Between a foot support and a leg's universal joint, this part swivels on a stub axle and holds the joint's upright king pin. The joint's centre is the datum. The axle is 13.93 mm thick and points at the centre from the foot support; a plastic thrust washer faces this part at 35 mm, and a brass end washer, 18 mm across and 1.6 mm thick, sits at 19.25 mm. The king pin is 5.95 mm thick, with a head below and a screw above that clamp over 28 mm. It carries a block 18.7 mm high and 16 mm thick. The ears of the leg's fork pass on both sides, 28 mm apart. The leg brings up to 610 N along the king pin. It moves slowly, is greased and gets splashed; 60 are made a year.

The load acts well outside the axle, so bearing length matters most. The hub runs from 35 to 19.5 mm, which fills the space between the washers except for 0.25 mm of float. Edge pressure in its 14 mm bore is about 6 × 610 × 27 / (14 × 15²) = 31 MPa, plus 3 MPa of direct load. Hard anodising and a 3 mm grease hole serve that slow, loaded surface.

Two tines, 19 mm apart and 4.5 mm thick, hold the king pin. As the pin clamps them together, each takes 305 N: 305 × 19.5 / 57 = 104 MPa at the root. One tine alone would see twice that, about three quarters of the yield of 6061-T6.

The tines are 17 mm wide, to swing between the fork's ears. A round cut through the fork's corner radii clears the end washer. The part is milled from a 32 mm turned blank, flattened to 28 mm.

The model, in CadQuery:

```python
"""Foot yoke."""

import cadquery as cq

FORK_R = 5
HUB_D, HUB_END, HUB_SHOULDER, TINE_R, TINE_ROOT = 32, -35, -27, 8.5, -17
HUB_GAP, HUB_ROOF, TINE_FLAT, GREASE_X, GREASE_D = 19, -19.5, 14, -29, 3
KING_D = 6
SWIVEL_D = 14
END_WASHER = (18, 6.4, 1.6)


def foot_yoke_plan():
    """Seen along the king pin."""
    r = HUB_D / 2 + 1
    return (
        cq.Workplane("XY")
        .workplane(offset=-TINE_FLAT)
        .moveTo(0, TINE_R)
        .lineTo(TINE_ROOT, TINE_R)
        .lineTo(HUB_SHOULDER - 1, r)
        .lineTo(HUB_END - 1, r)
        .lineTo(HUB_END - 1, -r)
        .lineTo(HUB_SHOULDER - 1, -r)
        .lineTo(TINE_ROOT, -TINE_R)
        .lineTo(0, -TINE_R)
        .threePointArc((TINE_R, 0), (0, TINE_R))
        .close()
        .extrude(2 * TINE_FLAT)
        .edges("|Z")
        .filter(lambda e: abs(e.Center().x - TINE_ROOT) < 1e-6)
        .fillet(7)
    )


fork = cq.Workplane("XY").box(-2 * HUB_ROOF, 2 * HUB_D, HUB_GAP).edges("|Y").fillet(FORK_R)
washer_seat = (
    cq.Workplane("YZ", origin=(HUB_ROOF, 0, 0))
    .circle(END_WASHER[0] / 2 + 0.25)
    .extrude(FORK_R)
)
king_bore = cq.Workplane("XY").circle(KING_D / 2).extrude(HUB_D, both=True)
grease_bore = cq.Workplane("XY").center(GREASE_X, 0).circle(GREASE_D / 2).extrude(HUB_D)

yoke = (
    cq.Workplane("YZ", origin=(HUB_END, 0, 0))
    .circle(HUB_D / 2)
    .extrude(TINE_R + 1 - HUB_END)
    .faces("<X")
    .workplane()
    .hole(SWIVEL_D, -HUB_END)
    .faces("<X")
    .edges()
    .chamfer(0.5)
    .intersect(foot_yoke_plan())
    .cut(fork)
    .cut(washer_seat)
    .cut(king_bore)
    .cut(grease_bore)
)

result = yoke
```
